In a hub motor with its magnets outside, this part carries the steel magnet ring and the sun gear and runs on two bearings on a standing axle, at up to 1,745 rpm and 11.2 N m; 6,000 are made a year. Depths count from the face that the gear's flange sits on: the gear has a 27.94 mm pilot, 1.95 mm long, and four M3 screws on a 36 mm circle that need 6 mm of thread; the bearings, 28 mm outside and 7 mm wide, lie side by side from 2 to 16 mm; the steel ring, 92 mm inside and 100 outside, starts at 3 mm, with magnets in it from 10 mm on. The coils and their guards, out to radius 41, come up to 4.8 mm, the stator's inner rim, of radius 21, ends at 10 mm, and a standing boss lies at 18.5 mm.

The steel ring carries the magnetic flux, so this part need not be steel. It is die-cast A380, turned on the seats. One bore of 27.98 mm holds both bearings and the gear's pilot, which keeps the gear true to its own bearings. A lip 1.5 mm thick stops the bearings and stays 1 mm off the standing boss.

The web is 3 mm thick and clears the coils' guards by 1.8 mm. That is too thin for 6 mm of thread, so four bosses behind it take the screws and end 0.5 mm short of the stator's rim. The steel ring is pressed over a spigot 92.09 mm across and 7 mm long, which stops at the magnets. Aluminium inside steel grips harder as the motor warms. Eight 14 mm windows lighten the web.

The part in FreeCAD (millimetres):

```python
"""Rotor cup. The gear's flange sits on the face at z = 5, and depths run from there toward -z."""

import math

import FreeCAD as App
import Part
from FreeCAD import Vector

ROTOR_BEARING = (15, 28, 7, 19.2)
PRESS = 0.02
ROTOR_Z = -11
SUN_Z = 5
SUN_SCREWS = 4
SUN_SCREW_R = 18
CUP_WEB_Z, CUP_HUB_R, CUP_LIP_Z, CUP_LIP_R, CUP_BOSS_Z, CUP_WINDOW_R, CUP_WINDOW_D, SUN_TAP, SUN_DRILL = 2, 18, -12.5, 12, -4.5, 32, 14, 6, 7.5
STATOR_R = 42.5
SHEET = 0.5
SHEETS = 48
STACK_Z = -29
STACK = SHEET * SHEETS  # height of the stator's pack of steel sheets, within 0.25
AIR_GAP = 0.5
MAGNET_T = 3
FLUX_R = 50
FLUX_IN_R = STATOR_R + AIR_GAP + MAGNET_T
FLUX_SEAT_R = FLUX_IN_R + 0.045  # a press fit that carries some 80 N m


def turned(points):
    """A body of revolution about z from its (r, z) corners; a third number rounds that corner."""
    corners = [Vector(p[0], 0, p[1]) for p in points]
    starts, middles, stops = [], [], []
    for i, corner in enumerate(corners):
        start = middle = stop = corner
        if len(points[i]) > 2:
            radius = points[i][2]
            back = (corners[i - 1] - corner).normalize()
            ahead = (corners[(i + 1) % len(corners)] - corner).normalize()
            half = back.getAngle(ahead) / 2
            inward = (back + ahead).normalize()
            start = corner + back * (radius / math.tan(half))
            middle = corner + inward * (radius / math.sin(half) - radius)
            stop = corner + ahead * (radius / math.tan(half))
        starts.append(start)
        middles.append(middle)
        stops.append(stop)
    edges = []
    for i, start in enumerate(starts):
        edges.append(Part.LineSegment(stops[i - 1], start).toShape())
        if len(points[i]) > 2:
            edges.append(Part.Arc(start, middles[i], stops[i]).toShape())
    section = Part.Face(Part.Wire(edges))
    return Part.makeSolid(section.revolve(Vector(0, 0, 0), Vector(0, 0, 1), 360))


def tapped(d, core, thread, depth):
    """A blind tapped hole that goes down from z = 0."""
    return turned([(0, 0), (d / 2, 0), (d / 2, -thread), (core / 2, -thread), (core / 2, -depth), (0, -depth - 0.3 * core)])


def polar(shape, radius, count, z, start=0):
    """Copies of a shape, evenly spaced on a circle about z."""
    first = shape.translated(Vector(radius, 0, z))
    return [first.rotated(Vector(0, 0, 0), Vector(0, 0, 1), start + i * 360 / count) for i in range(count)]


CUP_INSIDE = [(STATOR_R + 1, STACK_Z + STACK), (STATOR_R + 0.6, CUP_WEB_Z, 1.5), (CUP_HUB_R, CUP_WEB_Z, 1), (CUP_HUB_R - 0.6, CUP_LIP_Z)]


def cup_bosses():
    return polar(Part.makeCone(3, 3.4, CUP_WEB_Z + 1 - CUP_BOSS_Z), SUN_SCREW_R, SUN_SCREWS, CUP_BOSS_Z, 45)


def cup_windows():
    return polar(Part.makeCone(CUP_WINDOW_D / 2, CUP_WINDOW_D / 2 + 0.4, 4), CUP_WINDOW_R, 8, CUP_WEB_Z)


seat, spigot, end, hole = ROTOR_BEARING[1] / 2 - PRESS / 2, FLUX_SEAT_R, STACK_Z + STACK, tapped(3, 2.5, SUN_TAP, SUN_DRILL)
cup = turned([(CUP_LIP_R, CUP_LIP_Z), (CUP_LIP_R, ROTOR_Z), (seat, ROTOR_Z), (seat, SUN_Z - 0.4), (seat + 0.4, SUN_Z), (FLUX_R - 0.5, SUN_Z), (FLUX_R, SUN_Z - 0.5), (FLUX_R, CUP_WEB_Z),
              (spigot, CUP_WEB_Z), (spigot, end + 0.6), (spigot - 0.4, end), *CUP_INSIDE])
cup = cup.fuse(cup_bosses()).removeSplitter()
cup = cup.cut(cup_windows())
cup = cup.cut(polar(hole, SUN_SCREW_R, SUN_SCREWS, SUN_Z, 45))

result = cup.removeSplitter()
Part.show(result)
```
